- Carries torque from a grinder's drive shaft to the auger, and protects the drive when a bone jams the auger.
- Datum: the front end of the auger spindle's square tail, lengths rearward. The tail is 8.5 mm square, 28 mm long, with an M4 thread in its end; the screw's washer is 9 mm across.
- The drive shaft has a hexagonal pocket, 17.2 mm across flats, corners 1.2 mm, from 32.5 to 52.5.
- Shaft and auger may lie up to 0.45 mm out of line.
- The auger is drawn out forward through a 19.5 mm bearing, with this part on it. In that bearing its spindle has 0.3 mm of play a side. The bearing's rear end lies at -2.5; the auger's front end turns in the hole plate, centred at -78.4.
- A 7 mm drip hole lies underneath, centred at 0.5.
- Running torque 12 N m, both ways; the gears behind stand about 50 N m.
- Juice and washing water. 100,000 a year plus spares, changed by the user.

This part must run at 12 N m for years, yet fail before 50. Acetal suits both: it resists fatigue and water, and a moulded spare is cheap.

Between hub and hexagon is a neck 16.9 mm outside and 9.6 mm inside. It carries 14 MPa of shear at 12 N m and yields through at about 39 N m in a slow jam. Heat lowers that and a sudden blow raises it, so it needs testing. The groove that forms the neck has a 10 mm radius, which keeps the stress even. The bore also admits the screw's washer.

The hub grips the square over its whole 28 mm. The hexagon is 17 mm across flats and enters the pocket by 18.5 mm; its 0.1 mm of play a side and the 0.3 mm in the auger's bearing let it float when the axes differ. The auger tilts about the hole plate, so 0.3 mm at the bearing's rear end is 0.3 x 120 / 76 = 0.47 mm at the hexagon's middle, which covers the 0.45 mm; the hexagon's own play takes up the tilt, 0.04 mm at each end. Over its corners it measures 19.3 mm, so it passes the bearing. A 19.1 mm ring with a groove behind it throws juice off over the drip hole.

CAD program (OpenSCAD, mm):

```openscad
/*
Shear coupling. A long hub on the spindle's square, a hexagon for the output shaft, and between them a neck that gives way at about 39 N m.

z runs rearward; the front end of the spindle's square tail, the brief's datum, lies at z = -7.5.
*/

$fn = 96;
eps = 0.01;

JOURNAL_D = 19.5;
TAIL = 8.5;
SPINDLE_END = 20.5;
COUPLING_AT = -7.5;
COUPLING_END = 43.5;
COUPLING_D = 18.5;
HEX = 17;
HEX_R = 1.2;
// a ring that passes the bearing, and the groove behind it
FLINGER_D = JOURNAL_D - 0.4;
FLINGER_T = 1.2;
DRIP_D = 15;
DRIP_W = 2.5;
// the neck that shears
SHEAR_AT = SPINDLE_END + 2.5;
SHEAR_R = 10;
SHEAR_D = 16.9;
SHEAR_BORE = 9.6;
CLEAR = 4.5;
SHAFT_FRONT = 25;

hub = COUPLING_D / 2;
ring = COUPLING_AT + FLINGER_T;

// The solid that [radius, z] points sweep about z.
module turned(points) {
    rotate_extrude() polygon(points);
}

module drive_hexagon() {
    chamfer = 0.8;
    length = COUPLING_END - SHAFT_FRONT;
    hull()
        for (a = [0:60:300])
            rotate(a) translate([(HEX / 2 - HEX_R) / cos(30), 0, SHAFT_FRONT]) {
                translate([0, 0, -eps])
                    cylinder(r = HEX_R, h = length - chamfer + eps);
                translate([0, 0, length - chamfer])
                    cylinder(r1 = HEX_R, r2 = HEX_R - chamfer, h = chamfer);
            }
}

module body() {
    turned([
        [0, COUPLING_AT],
        [FLINGER_D / 2, COUPLING_AT],
        [FLINGER_D / 2, ring - 0.5],
        [hub - 0.1, ring],  // a flinger sheds juice over the weep hole
        [DRIP_D / 2, ring + 0.4],
        [DRIP_D / 2, ring + DRIP_W - 0.4],
        [hub, ring + DRIP_W],
        [hub, SHAFT_FRONT],
        [0, SHAFT_FRONT]
    ]);
}

// a wide, shallow groove, so that the neck doesn't tire
module groove() {
    rotate_extrude()
        translate([SHEAR_D / 2 + SHEAR_R, SHAFT_FRONT])
            circle(r = SHEAR_R, $fn = 192);
}

module socket() {
    translate([0, 0, COUPLING_AT - eps])
        linear_extrude(SPINDLE_END - COUPLING_AT + eps)
            offset(r = 0.5) offset(delta = -0.5)
                square(TAIL + 0.1, center = true);
}

module clearance() {
    translate([0, 0, SPINDLE_END - eps])
        cylinder(d = CLEAR, h = SHEAR_AT - SPINDLE_END + 2 * eps);
}

module bore() {
    fillet = 0.3;
    steps = 12;
    end_r = (SHEAR_BORE + 0.4) / 2;
    draft = atan((end_r - SHEAR_BORE / 2) / (COUPLING_END - SHEAR_AT));
    fillet_x = SHEAR_BORE / 2 + fillet * tan(draft) - fillet / cos(draft);
    turned(concat(
        [[0, SHEAR_AT]],
        [for (i = [0:steps])
            let (a = -90 + i * (90 - draft) / steps)
            [fillet_x + fillet * cos(a), SHEAR_AT + fillet + fillet * sin(a)]],
        [[end_r, COUPLING_END], [end_r, COUPLING_END + eps], [0, COUPLING_END + eps]]
    ));
}

difference() {
    union() {
        drive_hexagon();
        body();
    }
    groove();
    socket();
    clearance();
    bore();
}
```
